- Closes a micro servo from below, over the motor's end and the control board. 20,000 a year.
- Heights are from the underside; x runs from the middle toward the lead.
- Passes a frame opening of 23.4 x 12.3. The middle case sits on top at height 8, outline 23 x 12 with 1 mm corners; its two lips hang down to 3.3 on a round-ended outline 21.74 x 10.74.
- Motor: upright at x = -5, 11.9 across, down to 3.6.
- Board: round-ended, 21.4 x 10.4; its parts may reach down to 0.9, with a 0.2 film below them.
- Four M1.4 screws come from above at ±10.3, ±4.8 and end at 5.7.
- The lead's rubber neck, 5 wide, leaves at the +x end just under the seam and must be squeezed to 2.8 high.
- Visible, in brand silver that can't peel. Dry use, vibration; no seal needed.

The motor leaves almost no wall in a 12 mm body, so strength and thread have to come from the metal at the corners. The part is milled from 6061-T6, with room, notch and threads cut from above, then clear anodised.

The room has round ends of 5.4 radius, which leave 0.6 mm walls and solid corners for the screws. The floor is 0.7, its top just under the film. From 3.5 up, a 12 mm bore clears the motor by 0.05 a side. It breaks through the long sides, so a window 3.2 wide takes away the strip that would be under 0.22 thick; the end wall there is 0.5.

The corners are tapped 3 deep and drilled 3.8, so the screws hold over 2.3 mm and don't bottom. A 0.3 chamfer round the room leads the lips in. The notch is 5 x 2.8 and open at the seam, so the rubber drops in and the middle case squeezes it.

The part in build123d (millimetres):

```python
"""Bottom case. Tub over the board, tapped for the case screws; origin on its underside."""

from build123d import *

BODY_L, BODY_W, CORNER_R, EDGE = 23, 12, 1, 0.3
LOWER_SEAM_Z = 8
WINDOW_W = 3.2
WINDOW_LOW_Z = 3.5
SCREW_PITCH_X = 20.6
SCREW_PITCH_Y = 9.6
WALL, FLOOR = 0.6, 0.7
LEAD_IN = 0.3
ROOM_X, ROOM_R = (BODY_L - BODY_W) / 2, BODY_W / 2 - WALL  # the round-ended room: centre of its ends, and their radius
SCREW_D = 1.4
SCREW_TAP_DRILL = 1.1
TAP_DEPTH = 3
TAP_DRILL_DEPTH = 3.8
MOTOR_X = -5
MOTOR_BORE = 12
NECK_W = 5
NECK_H = 2.8
CORNERS = [(i * SCREW_PITCH_X / 2, j * SCREW_PITCH_Y / 2) for i in (-1, 1) for j in (-1, 1)]
UP = (Align.CENTER, Align.CENTER, Align.MIN)
DOWN = (Align.CENTER, Align.CENTER, Align.MAX)

seam = Plane.XY.offset(LOWER_SEAM_Z)
with BuildPart() as case:
    with BuildSketch():
        RectangleRounded(BODY_L, BODY_W, CORNER_R)
    extrude(amount=LOWER_SEAM_Z)
    chamfer(case.edges().group_by(Axis.Z)[0], EDGE)
    with BuildSketch(seam):
        SlotCenterToCenter(2 * ROOM_X, 2 * ROOM_R)
    extrude(amount=FLOOR - LOWER_SEAM_Z, mode=Mode.SUBTRACT)
    chamfer(case.faces().sort_by(Axis.Z)[-1].inner_wires()[0].edges(), LEAD_IN)
    with Locations((MOTOR_X, 0, WINDOW_LOW_Z)):
        Box(WINDOW_W, BODY_L, LOWER_SEAM_Z, align=UP, mode=Mode.SUBTRACT)
        Cylinder(MOTOR_BORE / 2, LOWER_SEAM_Z, align=UP, mode=Mode.SUBTRACT)
    with Locations((BODY_L / 2, 0, LOWER_SEAM_Z)):  # notch for the grommet
        Box(BODY_W / 2, NECK_W, NECK_H, align=DOWN, mode=Mode.SUBTRACT)
    with Locations(seam), Locations(*CORNERS):
        CounterBoreHole(SCREW_TAP_DRILL / 2, SCREW_D / 2, TAP_DEPTH, TAP_DRILL_DEPTH)

result = case.part
```
